Carries a toy drone's rotor: gear below, propeller sleeve on top. Heights run from the gear's lower face.
- Gear: acetal hub, 2.0 mm bore, 3.55 mm long, pushed on from above.
- Two bronze bushes, 2.00 mm bore, at 3.7 to 6.7 and 19.2 to 22.2 mm.
- Acetal sleeve: must stop with its lower end at 22.35 mm. Its bore is 1.95 mm for the first 1.5 mm, then 1.8 mm, and ends on a web 4.8 mm up.
- Rotor end float: 0.3 mm, without shims.
- Torque up to 7.9 mN·m at both ends; 5,250 rpm.
- Crash: 30 N sideways at 36 mm.
- Dry use, some damp grass. 400,000 a year.

The crash decides the steel. The 30 N acts 13.8 mm above the upper bush, on a section of 0.73 mm³: about 570 MPa. Soft wire would bend, so the shaft is 23MnB4, hardened to 38 HRC. At roughly 1,050 MPa yield it stands about 55 N.

At this number, heading from wire beats turning, since it makes the 3 mm head without cutting the rest away. The head, 0.6 mm thick, is the gear's stop.

Knurled seats carry the torque: 2.1 mm in the gear's 2.0 mm bore and 1.9 mm in the sleeve's 1.8 mm. Between them runs a ground journal of 1.95 mm, 0.05 mm free in the bushes. It continues 1.2 mm into the sleeve, so the full section stands where the bending is worst.

The tip stops on the sleeve's web. The length above the head, ground to 27.15 mm, therefore sets the end float. Nickel plating keeps rust off.

The part in build123d (millimetres):

```python
"""Rotor shaft."""

from build123d import *

WALL = 0.9
POD_FLOOR_Z = 77.5
GEAR_Z = 74.5
BUSH_BORE = 2
BUSH_PROUD = 0.2
TOWER_Z = (POD_FLOOR_Z + WALL, 96.5)
END_FLOAT = 0.3  # left when the gear is pressed against the shaft's head and the sleeve onto its tip
GEAR_HUB_H = TOWER_Z[0] - BUSH_PROUD - END_FLOAT / 2 - GEAR_Z
SLEEVE_Z = TOWER_Z[1] + BUSH_PROUD + END_FLOAT / 2
SLEEVE_BORE_L = 4.8
SLEEVE_PILOT_L = 1.2
SHAFT_D, SHAFT_HEAD, SHAFT_SEAT_D, SHAFT_TOP_D, SHAFT_STEP = BUSH_BORE - 0.05, (3, 0.6), 2.1, 1.9, 0.3
SHAFT_L = SLEEVE_Z + SLEEVE_BORE_L - GEAR_Z
SHAFT_TOP_L = SLEEVE_BORE_L - SLEEVE_PILOT_L - SHAFT_STEP
SHAFT_PROFILE = [(0, -SHAFT_HEAD[1]), (SHAFT_HEAD[0] / 2 - 0.2, -SHAFT_HEAD[1]), (SHAFT_HEAD[0] / 2, 0.2 - SHAFT_HEAD[1]), (SHAFT_HEAD[0] / 2, 0), (SHAFT_SEAT_D / 2, 0),
                 (SHAFT_SEAT_D / 2, GEAR_HUB_H - 2 * SHAFT_STEP), (SHAFT_D / 2, GEAR_HUB_H - SHAFT_STEP), (SHAFT_D / 2, SHAFT_L - SHAFT_TOP_L - SHAFT_STEP),
                 (SHAFT_TOP_D / 2, SHAFT_L - SHAFT_TOP_L), (SHAFT_TOP_D / 2, SHAFT_L - SHAFT_STEP), (SHAFT_TOP_D / 2 - 0.15, SHAFT_L), (0, SHAFT_L)]

with BuildPart() as shaft:
    with BuildSketch(Plane.XZ):
        Polygon(*SHAFT_PROFILE, align=None)
    revolve()

result = shaft.part
```
